The front tower of a gait trainer carries cables down its rear face. Two covers, left and right, hide them and keep children's hands off. This is the left one; they meet on the middle plane.

Datum: the lever axle's centre on the middle plane.

- The tower is 50 mm fore and aft by 40 wide. Its axis passes the datum and leans 4° back at the top.
- Its left face has 2.8 mm holes for 3.5 mm tapping screws, 10 mm ahead of its axis and 61, 106 and 335 mm below the datum, measured along that axis.
- Cables stand up to 19 mm off the rear face. Two, of 4 and 5 mm, leave downward 20 mm behind the datum.
- Cover from about 45 to 365 mm below the datum.
- A swinging steel cheek passes 25 mm left of the middle. In front hangs a tube, its near side 62 mm ahead at 88 below and 137 ahead at 371 below.
- Indoor knocks. 300 a year.

This is a shallow, rounded shell, so vacuum forming in ABS suits 300 a year: one simple form, then a router for the notches. The wall is 2.4 mm.

The depth is set from both sides. The inside of the flat face lies on the tower's side, 20 mm from the middle, and the outside then reaches 22.4, which leaves 2.6 mm to the cheek. The rim stops 0.3 mm short of the middle plane, so the pair shows an even seam of 0.6 and never butts. The sides have 4° of draft and the outer edge an 8 mm radius, so the sheet draws without thinning at a sharp corner.

The outline runs from 37 to 371 mm below the axle, behind the hanging tube throughout. Notches 51 mm wide let the tower out above and below. A notch in the rim, 16 mm wide and 8 deep, passes the two cables.

Three 4.2 mm holes take the screws straight into the tower, so there are no bosses to form.

The model, in OpenSCAD:

```openscad
// Left tower cover. The origin is on the lever axle's line in the plane of the rim,
// 0.3 mm left of the middle plane; x points to the rear, y up and z to the left.

$fn = 96;
eps = 0.01;

FRONT_CABLE_X = 856;
CABLE_NOTCH = 8;
AXLE_X = 876;
AXLE_Z = 493;
TOWER_LEAN = 4;
TOWER = [50, 40, 2];
COVER_PLAN = [[836, 122, 12], [930, 126, 100], [994, 146, 12], [926, 410, 80], [906, 456, 12], [832, 450, 16], [824, 260, 400]];
COVER_SCREWS = [[10, -61], [10, -106], [10, -335]];
COVER_SEAM = 0.6;
COVER_WALL = 2.4;
COVER_DRAFT = 4;
COVER_ROUNDING = 8;
NOTCH_ROUNDING = 3.5;

function heading(a, b) = atan2(b.y - a.y, b.x - a.x);

// The arc that rounds corner b of a clockwise outline, as [centre x, centre y, radius, angle].
function corner_arc(a, b, c, steps = $fn / 4) =
    let (
        r = b[2],
        start = heading(a, b) + 90,
        turn = (heading(a, b) - heading(b, c) + 360) % 360,
        middle = start - turn / 2,
        reach = r / cos(turn / 2)
    )
    [for (k = [0 : steps])
        [b.x - reach * cos(middle), b.y - reach * sin(middle), r, start - turn * k / steps]];

// Drawn as seen from its own side, with the open rim on z = 0; low is where the wall starts.
module tower_cover_form(inset, low = 0) {
    corners = [for (c = COVER_PLAN) [AXLE_X - c[0], c[1] - AXLE_Z, c[2]]];
    n = len(corners);
    rim = [for (i = [0 : n - 1])
        each corner_arc(corners[(i + n - 1) % n], corners[i], corners[(i + 1) % n])];

    // The wall's section, as [distance inside the plan, height]
    height = (TOWER[1] - COVER_SEAM) / 2 + COVER_WALL - inset;
    r = COVER_ROUNDING - inset;
    centre_z = height - r;
    centre_d = inset + centre_z * tan(COVER_DRAFT) + r / cos(COVER_DRAFT);
    steps = $fn / 4;
    section = concat(
        [[inset + low * tan(COVER_DRAFT), low]],
        [for (k = [0 : steps])
            let (a = COVER_DRAFT + (90 - COVER_DRAFT) * k / steps)
            [centre_d - r * cos(a), centre_z + r * sin(a)]]
    );

    m = len(rim);
    layers = len(section);
    polyhedron(
        points = [for (s = section, p = rim)
            [p[0] + (p[2] - s[0]) * cos(p[3]), p[1] + (p[2] - s[0]) * sin(p[3]), s[1]]],
        faces = concat(
            [[for (i = [m - 1 : -1 : 0]) i]],
            [for (j = [0 : layers - 2], i = [0 : m - 1])
                let (next = (i + 1) % m)
                [j * m + i, j * m + next, (j + 1) * m + next, (j + 1) * m + i]],
            [[for (i = [0 : m - 1]) (layers - 1) * m + i]]
        ),
        convexity = 4
    );
}

// Where the tower leaves the cover, above and below.
module tower_cover_notches() {
    half = TOWER[0] / 2 + 0.5;
    r = NOTCH_ROUNDING;
    rotate(-TOWER_LEAN)
        for (ends = [[-49, -25], [-358, -385]]) {
            y = ends[0] + sign(ends[1] - ends[0]) * r;
            hull() {
                for (x = [-half + r, half - r])
                    translate([x, y]) circle(r);
                polygon([[-half, y], [half, y], [half, ends[1]], [-half, ends[1]]]);
            }
        }
}

module cable_notch() {
    translate([AXLE_X - FRONT_CABLE_X, COVER_PLAN[0][1] - AXLE_Z])
        offset(r = NOTCH_ROUNDING)
            square([16 - 2 * NOTCH_ROUNDING, 24 - 2 * NOTCH_ROUNDING], center = true);
}

difference() {
    tower_cover_form(0);
    tower_cover_form(COVER_WALL, -eps);
    translate([0, 0, -eps])
        linear_extrude(30 + eps) tower_cover_notches();
    translate([0, 0, -eps])
        linear_extrude(CABLE_NOTCH + eps) cable_notch();
    rotate(-TOWER_LEAN)
        for (p = COVER_SCREWS)
            translate([-p[0], p[1], 0]) cylinder(d = 4.2, h = 30);
}
```
